- Holds a drone's motor inside a plastic pod that is open underneath.
- Datum: the motor's seat, z = 0, on the rotor's axis; +x points away from the craft.
- Motor: M3 threads on 16 and 19 mm pitches, turned 45° to x. Its 27.9 mm bell spins from z = 4 upward. A shaft clip needs room at the centre.
- Pod: bore 34.2 mm at its narrowest, 23.7 deep; lower rim at z = 0, 36.6 across. M2.5 screws come through its wall at ±60° from +x, z = 20.
- Three 1.8 mm leads leave the motor toward -x and climb to the arm at z = 17. They must not touch the bell.
- A tail cone below: rim 24.6 across at z = -2.5; central socket 8.3 across, floor at z = -7.5, with an M3 screw from below.
- Loads: 10 N up, 0.185 N m of torque. Cooling air must pass.
- 800 a year.

Thrust pulls the motor up into the pod, so the cup has a flange of 36.4 mm that bears on the pod's lower rim. The two side screws then carry only the motor's weight and the torque: 0.185 N m at 17 mm is 11 N between them.

Aluminium 6061-T6 holds threads and leads heat out of the motor's base. The part is round, so it is turned, then milled and drilled.

The turned wall is 2.55 mm thick and 22.5 mm high. Milling leaves two ears for the M2.5 threads and, on the arm's side, a shield between bell and leads. The inner face clears the bell by 0.5 mm. A 7 mm way, 3.5 mm high, takes the leads under the shield, below the bell's rim. It is cut from below, so it opens the floor too.

The 2.5 mm floor has four countersunk motor holes, three 5 mm vents and a 6.5 mm relief for the clip. A central boss, tapped M3, carries the tail cone.

CAD program (CadQuery, mm):

```python
"""Motor cup. The motor stands on z = 0."""

import math
import cadquery as cq

SIDES = (1, -1)
POD_SCREW_ANGLE = 60
POD_SCREW_HIGH = 20
CUP_FLANGE_R, CUP_FOOT_R, CUP_FLOOR, CUP_RIM = 18.2, 15.5, 2.5, 0.7
CUP_OUT_R, CUP_IN_R, CUP_HIGH = 17, 14.45, 22.5
CUP_EAR, CUP_SHIELD = (4.5, 11.5), (-15.25, -13)  # of the wall stay two ears beyond this x and y, and between these x a shield for the leads
CUP_WAY_R, CUP_WAY_D, CUP_WAY_HIGH = 13.6, 7, 3.5  # the leads pass under the shield, below the bell's rim
CUP_BOSS_R, CUP_BOSS_LONG, CUP_RELIEF_D, CUP_RELIEF = 4, 5, 6.5, 1
CUP_VENT_R, CUP_VENT_D = 14, 5
MOTOR_HOLES, MOTOR_TURN = ((8, 0), (0, 9.5), (-8, 0), (0, -9.5)), 45  # 16 x 19 motor base, M3


def polar(radius, angle):
    return radius * math.cos(math.radians(angle)), radius * math.sin(math.radians(angle))


CUP_VENTS = [polar(CUP_VENT_R, angle) for angle in (-90, 0, 90)]

foot = -CUP_FLOOR - CUP_BOSS_LONG
cup = (
    cq.Workplane("XZ")
    .polyline([
        (0, foot), (CUP_BOSS_R - 0.5, foot), (CUP_BOSS_R, foot + 0.5), (CUP_BOSS_R, -CUP_FLOOR), (CUP_FOOT_R, -CUP_FLOOR), (CUP_FLANGE_R, -CUP_RIM),
        (CUP_FLANGE_R, 0), (CUP_OUT_R, 0), (CUP_OUT_R, CUP_HIGH - 0.5), (CUP_OUT_R - 0.5, CUP_HIGH), (CUP_IN_R, CUP_HIGH), (CUP_IN_R, 0),
        (CUP_RELIEF_D / 2, 0), (CUP_RELIEF_D / 2, -CUP_RELIEF), (0, -CUP_RELIEF),
    ])
    .close()
    .revolve(360, (0, 0, 0), (0, 1, 0))
)

ears = (
    cq.Workplane("XY")
    .pushPoints([(CUP_EAR[0] + 10, s * (CUP_EAR[1] + 10)) for s in SIDES])
    .rect(20, 20)
    .extrude(CUP_HIGH)
)
shield = (
    cq.Workplane("XY")
    .center(sum(CUP_SHIELD) / 2, 0)
    .rect(CUP_SHIELD[1] - CUP_SHIELD[0], 40)
    .extrude(CUP_HIGH)
)
cup = cup.cut(cq.Workplane("XY").rect(40, 40).extrude(CUP_HIGH).cut(ears).cut(shield))

lead_way = (
    cq.Workplane("XY", origin=(-CUP_WAY_R, 0, -CUP_FLOOR))
    .circle(CUP_WAY_D / 2)
    .extrude(CUP_WAY_HIGH + CUP_FLOOR)
)
cup = (
    cup.cut(lead_way)
    .copyWorkplane(cq.Workplane("XY"))
    .pushPoints([(0, 0)])
    .hole(3)
    .copyWorkplane(cq.Workplane("XY"))
    .pushPoints(CUP_VENTS)
    .hole(CUP_VENT_D)
)

# The seats of ISO 10642 M3 heads, from below
underside = cq.Plane(origin=(0, 0, -CUP_FLOOR), xDir=(*polar(1, MOTOR_TURN), 0), normal=(0, 0, -1))
cup = cup.copyWorkplane(cq.Workplane(underside)).pushPoints(MOTOR_HOLES).cskHole(3.2, 6.72, 90)

for s in SIDES:
    across = cq.Plane(origin=(0, 0, POD_SCREW_HIGH), xDir=(0, 0, 1), normal=(*polar(1, s * POD_SCREW_ANGLE), 0))
    cup = cup.cut(cq.Workplane(across).circle(2.5 / 2).extrude(25))

result = cup
```
